Each end of a cable duct's door needs a closing piece that holds the latch rods' bushes and stops the door.

Datum: the door's face, centre line and end. The door is a pan 194.6 mm wide inside and 16 deep, with a sunk middle whose back is 14.2 behind the face and 48 wide. To let the piece across, the door is cut back 2 mm at its end over the middle 78.8 mm, and 3.3 mm over the middle 54. Bushes with a 7.7 mm body and room for 2.4 mm of sheet go at ±87, 8.7 behind the face. These are also the hinge axes.

Beyond the door's end, 3 to 5 mm away, lies a strike plate round each axis. Its ramp is 22 mm wide and falls outward at 25 degrees, from 7.5 to 32.4 mm in front of the axis; 39.9 mm behind the axis it has a shoulder, from 17.3 mm toward the centre line. The piece must rest there when shut, and on the ramp's side when open past 100 degrees. A 25 N tug at the handle, 160 mm from the hinge, is shared by two ends. One end also takes an M4 earth stud. 6,000 a year.

One stamping does it all, so top and bottom share a progressive die. It is DC01, 2 mm thick, which suits the bushes' 2.4 mm with powder on both faces. It is tumbled and powder coated, and masked at the stud.

The plate is 194.2 mm wide. Tabs 22 mm high are spot welded to the door's edges, and a flange 70 × 20 to the back of the sunk middle. That flange has the stud's hole, 12 mm from the end. The bush holes are 8 mm.

Two heels, 18 × 18 mm, turn down beside the strikes, 18 mm in from each axis. Shut, they stop 0.3 mm from the shoulder. At 115 degrees the hinge-side heel meets the ramp's side, 27 mm from the axis. The tug gives 25 × 160 / 2 / 27 = 74 N there, some 15 mm below the plate at worst, which is about 90 MPa in the heel.

The part in OpenSCAD (millimetres):

```openscad
// Door cap. Closes the door's end at z = 0 and carries two bushes and two heels; its tabs and flange are spot welded.

$fn = 96;
eps = 0.01;

T = 1.5;  // 16-gauge frame sheet
R = 1.5;  // inside bend radius
BEND = R + T;
CORNER = 3;  // free corners of sheet
RELIEF = 2;
STRIKE_W = 22;
DOOR_W = 197;
DOOR_D = 16;
DOOR_SWING = 115;  // the heels at the hinged edge meet the sides of the ramps
CAP_T = 2;  // the cap's sheet
CAP_R = 1;  // inside radius
DOOR_T = 1.2;
RECESS_D = 13;
CAP_W = DOOR_W - 2 * (DOOR_T + 0.2);
CAP_FRONT = DOOR_T + 0.3;
// end tabs
CAP_TAB = 22;
CAP_TAB_FRONT = 4;
CAP_EAR = 5;
// back flange, welded to the back of the door's sunk middle
CAP_RIB_W = 70;
CAP_RIB_H = 20;
CAP_BACK = RECESS_D + DOOR_T + CAP_T;
// a tab beside each strike, from the pin
HEEL_X = 18;
HEEL_L = 18;
HEEL_H = 18;
HEEL_R = 2;
// hinge axis, from the door's centre line and behind its face
PIN_X = 87;
PIN_D = 8.7;
BUSH_HOLE = 8;
TAPER_GAP = 0.1;
STUD_D = 4;
STUD_Z = 12;
HEEL_Y = (STRIKE_W / 2 + TAPER_GAP - (HEEL_X + CAP_T) * cos(DOOR_SWING)) / sin(DOOR_SWING);
SIDES = [-1, 1];

half = CAP_W / 2;
heel_x = PIN_X - HEEL_X;
heel_back = PIN_D + HEEL_Y + HEEL_L;
root = CAP_RIB_W / 2 + RELIEF;
reach = heel_x - BEND - 1;
notch_y = CAP_BACK - BEND - 1;

// Box between two opposite corners.
module block(low, high) {
    translate(low) cube(high - low);
}

// Rectangle from the origin, rounded at the origin only.
module round_corner(size, r) {
    hull() {
        translate([r, r]) circle(r);
        translate([r, 0]) square([size.x - r, size.y]);
        translate([0, r]) square([size.x, size.y - r]);
    }
}

// Section of bent sheet, with the outside of its bend at the origin.
module angle_section(a, b) {
    difference() {
        round_corner([a, b], CAP_R + CAP_T);
        translate([CAP_T, CAP_T]) round_corner([a, b], CAP_R);
    }
}

// Waste outside a rounded corner at the origin.
module corner_waste(r) {
    difference() {
        translate([-eps, -eps]) square(r + eps);
        translate([r, r]) circle(r);
    }
}

// heel: a tab bent down from a flat arm
module heel() {
    difference() {
        translate([heel_x, heel_back, CAP_T])
            rotate([90, 180, 0])
                linear_extrude(HEEL_L)
                    angle_section(heel_x - reach + eps, HEEL_H + CAP_T);
        translate([reach, heel_back - HEEL_L / 2, -HEEL_H])
            rotate([90, 0, 90])
                linear_extrude(heel_x - reach + eps)
                    for (k = [0, 1])
                        mirror([k, 0, 0])
                            translate([-HEEL_L / 2, 0]) corner_waste(HEEL_R);
    }
    // arm
    translate([root, heel_back, 0])
        mirror([0, 1, 0])
            linear_extrude(CAP_T)
                round_corner([reach - root, heel_back - PIN_D], CORNER);
}

// back flange
module rib() {
    translate([CAP_RIB_W / 2, CAP_BACK, 0])
        rotate([90, 0, -90])
            linear_extrude(CAP_RIB_W)
                angle_section(CAP_BACK - PIN_D, CAP_RIB_H);
}

// cap with its end tabs
module cap() {
    difference() {
        union() {
            translate([0, DOOR_D, 0])
                rotate([90, 0, 0])
                    linear_extrude(DOOR_D - CAP_TAB_FRONT)
                        for (k = [0, 1])
                            mirror([k, 0, 0])
                                translate([-half, 0]) angle_section(half + eps, CAP_TAB);
            // front
            block([-half + CAP_EAR, CAP_FRONT, 0], [half - CAP_EAR, CAP_FRONT + CAP_TAB_FRONT, CAP_T]);
        }
        block([-root, notch_y, -eps], [root, notch_y + DOOR_D, CAP_T + eps]);
    }
    rib();
    heel();
    mirror([1, 0, 0]) heel();
}

module bushes() {
    for (k = SIDES)
        translate([k * PIN_X, PIN_D, -eps])
            cylinder(d = BUSH_HOLE, h = CAP_T + 2 * eps);
}

module stud() {
    translate([0, 0, STUD_Z])
        rotate([-90, 0, 0])
            cylinder(d = STUD_D, h = CAP_BACK + eps);
}

difference() {
    cap();
    bushes();
    stud();
}
```
